An 11 kg battery sits on the rear deck of a snow plow robot that runs into things, and this part must hold it down against knocks of 3 g. Above the deck, the battery's top is at 157 mm and the cover's underside at about 180 mm. The battery is 270 mm wide and 215 mm from front to back. It stands in a tray whose outer faces are 139 mm either side of the middle and 22 mm high. The deck has an M5 thread 160 mm to each side, 75.5 mm behind the battery's middle; beside the middle itself the deck is too narrow for them. Two foam pads, 30 × 30 mm and 3 mm thick, go between this part and the battery, 115 mm either side of the middle, and should be squeezed to 2 mm. One person must be able to take it off to change the battery. Some damp gets in under the cover. We build 50 machines a year.

A bridge over the battery needs only two screws, so changing the pack is quick. I make it from a 30 mm wide strip of 5 mm 5052 aluminium, laser cut, bent to 7.5 mm inside, drilled and powder coated.

The legs are 280 mm apart inside, which clears the tray by 1 mm a side. The underside of the top is 159 mm above the deck: the battery's 157 mm plus the squeezed foam. So the feet sit flat on the deck when the pads are at the right pressure, and nobody has to judge how far to tighten.

A 3 g knock upward is 11 × 9.81 × 3 = 324 N at the battery's middle. The strap lies 75.5 mm behind that, so the battery's front lifts and it tips about its rear lower edge, 32 mm behind the middle of the pads. The pads then take 324 × 107.5 / 32 = 1090 N, half of it each. They sit 27.5 mm inside the legs' middle, which gives 15.0 N m and about 120 MPa in the strip, against the alloy's yield of about 190 MPa. A 3 mm strip would see about 320 MPa and would not hold the battery against 3 g.

The outward feet have 5.5 mm holes for M5 × 10 screws, which reach 5 mm into the deck. The holes start less than 5 mm from the bend, which would pull them out of shape, so they are drilled after bending.

The part in FreeCAD (millimetres):

```python
"""Battery strap."""

import FreeCAD as App
import Part
from FreeCAD import Vector

SHEET = 3
PLATE = 5
WIDE_BEND = 7.5  # inside radius of the strap's bends
CLEAR = {3: 3.4, 4: 4.5, 5: 5.5, 6: 6.6, 8: 9, 10: 11}  # clearance holes, by thread
TUB_TOP = 322
DECK_Z, DECK_THREAD = TUB_TOP + PLATE, 5
BATTERY = (270, 215, 150)
PAD_T = 4
BATTERY_Z = DECK_Z + SHEET + PAD_T
STRAP_W = 30
STRAP_IN = 140
STRAP_SCREW_X = 160
CUSHION_SET = 2


def both_sides(half):
    """An outline that is symmetric about x = 0, from its right half."""
    return [*half, *[(-p[0], *p[1:]) for p in reversed(half)]]


def edges_at(shape, corners):
    """The edges across the strap at these corners (x, z) of its section, on both sides."""
    return [
        e for e in shape.Edges
        if any(e.CenterOfMass.distanceToPoint(Vector(side * cx, 0, cz)) < 0.01
               for cx, cz in corners for side in (-1, 1))
    ]


x, top = STRAP_IN + PLATE, BATTERY_Z + BATTERY[2] + CUSHION_SET - DECK_Z
end = STRAP_SCREW_X + 11
under = both_sides([(-end, 0), (PLATE - x, 0), (PLATE - x, top)])
over = both_sides([(-end, PLATE), (-x, PLATE), (-x, top + PLATE)])
points = [Vector(px, -STRAP_W / 2, pz) for px, pz in under + over[::-1]]
section = Part.Face(Part.makePolygon(points + points[:1]))
strap = section.extrude(Vector(0, STRAP_W, 0))

# inside and outside of the bends
strap = strap.makeFillet(WIDE_BEND, edges_at(strap, [(x, PLATE), (x - PLATE, top)]))
strap = strap.makeFillet(WIDE_BEND + PLATE, edges_at(strap, [(x - PLATE, 0), (x, top + PLATE)]))

for sx in (-STRAP_SCREW_X, STRAP_SCREW_X):
    # drilled after bending
    strap = strap.cut(Part.makeCylinder(CLEAR[DECK_THREAD] / 2, PLATE + 2, Vector(sx, 0, -1)))

result = strap
Part.show(result)
```
